Design the housing of a rotary valve for 200 bar. Springs inside it press a rotor against a stationary head.

Datum: valve axis, and the mounting sheet's front face; z forwards, y up.

- Mounts with two M3 screws at (±24, 0), reached from the front.
- The cover plate's front is at z 42, with a 45 mm hole and, at (±23, 0), 6 mm holes for the key to the mounting screws. The head, 44 mm across, must seat in front of it, at z 46.
- Stack behind the head: 32 mm long under load, 24.8 mm across at most, pressing with 1,900 N. An O-ring on it, at z 35.5, seals in the housing's bore.
- A 10 mm drive stem leaves through the rear.
- Head: three M4 screws on a 17 mm radius at 90, 225 and 315 degrees, reaching in 7 mm; two 2 mm pins at (±16, 6).
- Liquid that passes the rotor must drip out visibly in front of the cover plate.
- Salt buffers, acid and caustic.
- 200 a year.

Everything here is round about one axis, and leaks wet it, so the body is turned from stainless bar. The bar is 316. 303 cuts more cleanly, but the sulphides that make it do so let it pit under salt and acid, and a leak leaves both under the head and in the bore where the O-ring seals. 316 has only traces of such sulphides, and its molybdenum resists pitting; it turns more slowly, which 200 a year can bear.

The outside is 42 mm, which passes the cover's 45 mm hole, and the length of 46 mm brings the head's seat 4 mm in front of the cover. A 25 mm bore, 32 mm deep, takes the stack and guides its widest part with 0.1 mm all round. That leaves a 14 mm floor under the springs, with a 10.5 mm hole for the stem.

The 8.5 mm wall has room for the M4 threads, with 2 mm outside them and 2.5 mm inside. The top screw stands alone against the two lower ones and carries the most, 1,900 N x 12 / (17 + 12) = 790 N. The pins are pressed into reamed holes, and the uneven pattern lets the head fit one way only.

A flange 54 mm across and 4 mm thick takes the mounting screws just outside the body. At the bottom of the front face a milled groove, 3 wide and 1.5 deep, lets a leak out ahead of the cover plate, and the stack's O-ring keeps it from running back to the springs.

CAD program (FreeCAD, mm):

```python
"""Valve body."""

import math

import FreeCAD as App
import Part
from FreeCAD import Vector

UP = Vector(0, 0, 1)
DOWN = Vector(0, 0, -1)
BOTH = (-1, 1)
PORT = 4.83  # capillary ports, 10-32 UNF
PITCH = {2.5: 0.45, 3: 0.5, 4: 0.7, PORT: 0.794, 5: 0.8, 6: 1, 8: 1, 10: 1}  # M8 and M10 are fine threads
CORE = {2.5: 2.05, 3: 2.5, 4: 3.3, PORT: 4.05, 5: 4.2, 6: 5, 8: 7, 10: 9}
CLEAR = {2.5: 2.9, 3: 3.4, 4: 4.5, 5: 5.5}
LEAD_IN = 0.5
SEAT_PRESS = 0.01
VALVE_D, VALVE_L, VALVE_FLANGE_D, VALVE_FLANGE, VALVE_SCREW_X, VALVE_BORE = 42, 46, 54, 4, 24, 25
STATOR_SCREWS = [(17 * math.cos(math.radians(a)), 17 * math.sin(math.radians(a))) for a in (90, 225, 315)]  # a stator fits one way only
STATOR_PINS = [(s * 16, 6) for s in BOTH]
ROTOR_T = 4
DRIVER_HEAD = 7
DRIVER_D = 10
DRIVE_PIN_D = 2
FACE_T = 3
ROTOR_Z = VALVE_L - FACE_T - ROTOR_T
VALVE_WEEP = (3, 1.5)
THRUST_H = 9
DISC_SPRING_H = 1.5
DISC_SPRINGS = 6
THRUST_Z = ROTOR_Z - DRIVER_HEAD - THRUST_H
VALVE_FLOOR = THRUST_Z - DISC_SPRINGS * DISC_SPRING_H


def on_top(points, z):
    return [Vector(x, y, z) for x, y in points]


def drill(shape, points, way, d, depth, lead_in=0):
    """Holes into the face that looks this way."""
    inward = way * -1
    for point in points:
        shape = shape.cut(Part.makeCylinder(d / 2, depth, point, inward))
        if lead_in:
            shape = shape.cut(Part.makeCone(d / 2 + lead_in, d / 2, lead_in, point, inward))
    return shape


def tap(shape, points, way, d, depth):
    """Blind threads, drilled two and a half pitches deeper."""
    shape = drill(shape, points, way, d, depth)
    return drill(shape, points, way, CORE[d], depth + 2.5 * PITCH[d])


# turned from 316 bar, as 303 would pit where leaks wet it
flange = Part.makeCylinder(VALVE_FLANGE_D / 2, VALVE_FLANGE)
barrel = Part.makeCylinder(VALVE_D / 2, VALVE_L - LEAD_IN - VALVE_FLANGE, Vector(0, 0, VALVE_FLANGE))
rim = Part.makeCone(VALVE_D / 2, (VALVE_D - 1) / 2, LEAD_IN, Vector(0, 0, VALVE_L - LEAD_IN))
body = flange.multiFuse([barrel, rim]).removeSplitter()

body = drill(body, [Vector(0, 0, VALVE_L)], UP, VALVE_BORE, VALVE_L - VALVE_FLOOR, LEAD_IN)
body = drill(body, [Vector(0, 0, 0)], DOWN, DRIVER_D + 0.5, VALVE_L)
body = drill(body, [Vector(s * VALVE_SCREW_X, 0, VALVE_FLANGE) for s in BOTH], UP, CLEAR[3], VALVE_FLANGE)
body = tap(body, on_top(STATOR_SCREWS, VALVE_L), UP, 4, 8)
body = drill(body, on_top(STATOR_PINS, VALVE_L), UP, DRIVE_PIN_D - 2 * SEAT_PRESS, 5)
weep = Part.makeBox(VALVE_WEEP[0], VALVE_D, VALVE_WEEP[1], Vector(-VALVE_WEEP[0] / 2, -VALVE_D, VALVE_L - VALVE_WEEP[1]))
body = body.cut(weep)

result = body
Part.show(result)
```
